- Carries three circuit boards above the battery in a mower's rear body.
- Datum: x rearward from the rear axle, y from the middle.
- Rests on four bosses of the tub at (-18, ±131) and (68, ±131), made for 3.5 mm screws.
- Main board: 100 x 150, centred at (25, 0), holes 4 mm from its edges. A radio antenna lies at the middle of its front edge and wants no metal below it: 50 mm wide, back to x = -10.
- Two motor drivers: 64 x 48, centred at (25, ±102), holes likewise. All boards stand 8 mm above the tray's underside, on M3 standoffs 8 mm long over all with a 4.2 mm press-in shank.
- Cover towers and cables leave x -32 to 82 and y ±142 free.
- Load: the boards and their leads, on rough ground. Dry room.
- 3,000 a year.

Three boards in one plane call for a flat plate. Laser-cut 5052 aluminium, 2 mm thick, is light, doesn't rust and takes pressed-in standoffs, and it needs no tool at 3,000 a year. The boards can be fitted on the bench and go in with the tray as one unit.

The outline runs from x = -28 to 78 and y = ±137. That covers all twelve board holes and the four bosses, and stays clear of the towers in front and the cables behind. Twelve 4.2 mm holes take the standoffs, which leave 6 mm clear between the sheet and the boards. Four 4 mm holes pass the 3.5 mm screws, with a little play for the moulded bosses.

Metal under the antenna would spoil the radio, so I cut a bay 50 mm wide into the front edge, back to x = -10. Corners are rounded, 5 mm outside and 3 mm in the bay.

CAD program (CadQuery, mm):

```python
"""Board tray."""

import cadquery as cq

SIDES = (-1, 1)  # left, right

SCREW_HOLE = 4  # clearance for a 3.5 screw
TRAY_SCREWS = [(x, side * 131) for x in (-18, 68) for side in SIDES]
MAIN_BOARD = (100, 150)
DRIVER_BOARD = (64, 48)
BOARD_EDGE = 4
MAIN_AT = (25, 0)
REAR_DRIVERS = [(25, side * 102) for side in SIDES]
ANTENNA_BAY = (-10, 25)  # cut from the tray, round the radio's antenna: as far as x, half width
TRAY_T, STANDOFF_HOLE = 2, 4.2


def board_holes(size):
    return [(u * (size[0] / 2 - BOARD_EDGE), v * (size[1] / 2 - BOARD_EDGE)) for u in SIDES for v in SIDES]


def board_screws(size, x, y):
    return [(x + u, y + v) for u, v in board_holes(size)]


def rear_board_screws():
    return board_screws(MAIN_BOARD, *MAIN_AT) + [s for spot in REAR_DRIVERS for s in board_screws(DRIVER_BOARD, *spot)]


bay_x, bay_y = ANTENNA_BAY

# Sheet, with the antenna bay open to the left edge
tray = (
    cq.Workplane("XY")
    .polyline([
        (bay_x, -bay_y), (-28, -bay_y), (-28, -137), (78, -137),
        (78, 137), (-28, 137), (-28, bay_y), (bay_x, bay_y),
    ])
    .close()
    .extrude(TRAY_T)
)
tray = tray.edges("|Z").edges("<Y or >Y").fillet(5)
tray = (
    tray.edges("|Z")
    .edges(cq.selectors.BoxSelector((-29, -bay_y - 1, -1), (bay_x + 1, bay_y + 1, TRAY_T + 1)))
    .fillet(3)
)

# Screw and standoff holes
result = (
    tray.faces(">Z").workplane(origin=(0, 0, 0))
    .pushPoints(TRAY_SCREWS)
    .hole(SCREW_HOLE)
    .faces(">Z").workplane(origin=(0, 0, 0))
    .pushPoints(rear_board_screws())
    .hole(STANDOFF_HOLE)
)
```
